- Hangs a safety laser scanner upside down at a rear corner of a driverless truck. The same part should serve left and right; 400 a year.
- Datum: the scanner's vertical axis and the steel deck under it. "Inward" points to the truck's middle.
- The scanner's mounting face lies 73.4 mm above the deck, with four M5 threads on a 44 mm square. It weighs 0.67 kg.
- It sees 275°. The 85° facing inward are blind, and only there may anything cross its view.
- Its body reaches 51 mm inward. A 12 mm plug points inward, 20 mm below the mounting face.
- The deck has two M6 threads, 76 mm inward and 18 mm to each side.
- Headroom ends 95 mm above the deck.
- Expect knocks and floor vibration.

The blind sector decides the shape: everything between deck and scanner must stand in it. I fold 3.04 mm S235 sheet into a Z, with a top that holds the scanner, one upright wall and a foot.

The wall stands 55 mm inward, 4 mm clear of the scanner's body. At 64 mm wide it covers about 60° seen from the axis, inside the 85° allowed. The foot and its screws lie behind it, in the same shadow.

A knock of 5 g puts 33 N on the top, 55 mm from the wall. That is 1.8 N m on the 74 mm³ left beside the plug's hole, or 24 MPa.

A 16 mm hole in the wall lets the plug through. The four 5.5 mm and two 6.6 mm clearance holes allow a little alignment. The bracket is symmetrical about its middle, so one laser-cut blank with two bends fits both corners.

The part in build123d (millimetres):

```python
"""Scanner bracket."""

import math
from build123d import *

T_BAND = 3.04
T_DECK = 9.53
CLEAR = {3: 3.4, 5: 5.5, 6: 6.6, 8: 9, 10: 11, 12: 13.5, 16: 17}  # clearance holes
SIDES = (-1, 1)  # near, far
CASTOR_H = 152
DECK_UNDER = CASTOR_H + T_BAND
DECK_TOP = DECK_UNDER + T_DECK
SCANNER_HOLES = 44
SCANNER_TOP = 238
BRACKET_W, BRACKET_X, BRACKET_SCREWS, SCANNER_PLUG = 64, (-34, 55, 88), [(76, s * 18) for s in SIDES], (62, 20)  # x runs inward from the scanner's axis
UP = (0, 0, 1)
FORE = (1, 0, 0)
FAR = (0, 1, 0)
NEAR = (0, -1, 0)
CUT = Mode.SUBTRACT


def outline(plane, corners):
    """A closed sketch through corners (u, v) or (u, v, radius)."""
    spots, legs = [Vector(c[0], c[1]) for c in corners], []
    for k, (corner, spot) in enumerate(zip(corners, spots)):
        back, on = (spots[k - 1] - spot).normalized(), (spots[(k + 1) % len(spots)] - spot).normalized()
        radius, half = corner[2] if len(corner) > 2 else 0, math.acos(max(back.dot(on), -1)) / 2
        reach = radius / math.tan(half)
        legs.append((spot + back * reach, spot + (back + on).normalized() * (radius / math.sin(half) - radius) if radius else None, spot + on * reach))
    with BuildSketch(plane) as sketch:
        with BuildLine():
            for (start, middle, end), following in zip(legs, legs[1:] + legs[:1]):
                if middle is not None:
                    ThreePointArc(start, middle, end)
                if (following[0] - end).length > 1e-6:
                    Line(end, following[0])
        make_face()
    return sketch.sketch


def prism(axis, start, end, corners, mode=Mode.ADD):
    """An outline extruded along an axis; its corners are (y, z) for "x", (x, z) for "y" and (x, y) for "z"."""
    plane, way = {"x": (Plane.YZ.offset(start), FORE), "y": (Plane.XZ.offset(-start), FAR), "z": (Plane.XY.offset(start), UP)}[axis]
    extrude(outline(plane, corners), amount=end - start, dir=way, mode=mode)


def at(point, way=UP, across=None):
    """A place whose z axis points along way."""
    return Location(Plane(point, x_dir=across or (FORE if abs(way[0]) < 0.9 else NEAR), z_dir=way))


def rounds(d, points, way, length, mode=Mode.ADD):
    with Locations(*[at(p, way) for p in points]):
        Cylinder(d / 2, length, align=(Align.CENTER, Align.CENTER, Align.MIN), mode=mode)


def holes(d, points, way, depth):
    rounds(d, points, way, depth, CUT)


def about(width, middle=0):
    return middle - width / 2, middle + width / 2


def grid(along, across, middle=(0, 0)):
    return [(middle[0] + a * along / 2, middle[1] + s * across / 2) for a in SIDES for s in SIDES]


def bent(path, t, r):
    """The section of a sheet that lies to the left of a path and is bent at each corner to an inside radius r."""
    spots = [Vector(*p) for p in path]
    lefts = [Vector(a.Y - b.Y, b.X - a.X).normalized() for a, b in zip(spots, spots[1:])]
    near, far = [], []
    for spot, a, b in zip(spots, lefts[:1] + lefts, lefts + lefts[-1:]):
        inner, turn = spot + (a + b) * (t / (1 + a.dot(b))), a.cross(b).Z
        radii = (0, 0) if abs(turn) < 1e-9 else (r + t, r) if turn > 0 else (r, r + t)
        near.append((spot.X, spot.Y, radii[0]))
        far.append((inner.X, inner.Y, radii[1]))
    return near + far[::-1]


(tip, wall, toe), high = BRACKET_X, SCANNER_TOP - DECK_TOP
with BuildPart() as bracket:  # its wall stands in the scanner's blind sector
    prism("y", *about(BRACKET_W), bent([(tip, high), (wall, high), (wall, 0), (toe, 0)], T_BAND, 3))
    holes(CLEAR[5], [(*p, high) for p in grid(SCANNER_HOLES, SCANNER_HOLES)], UP, T_BAND)
    holes(CLEAR[6], [(*p, 0) for p in BRACKET_SCREWS], UP, T_BAND)
    holes(16, [(wall, 0, high - SCANNER_PLUG[1])], FORE, T_BAND)

result = bracket.part
```
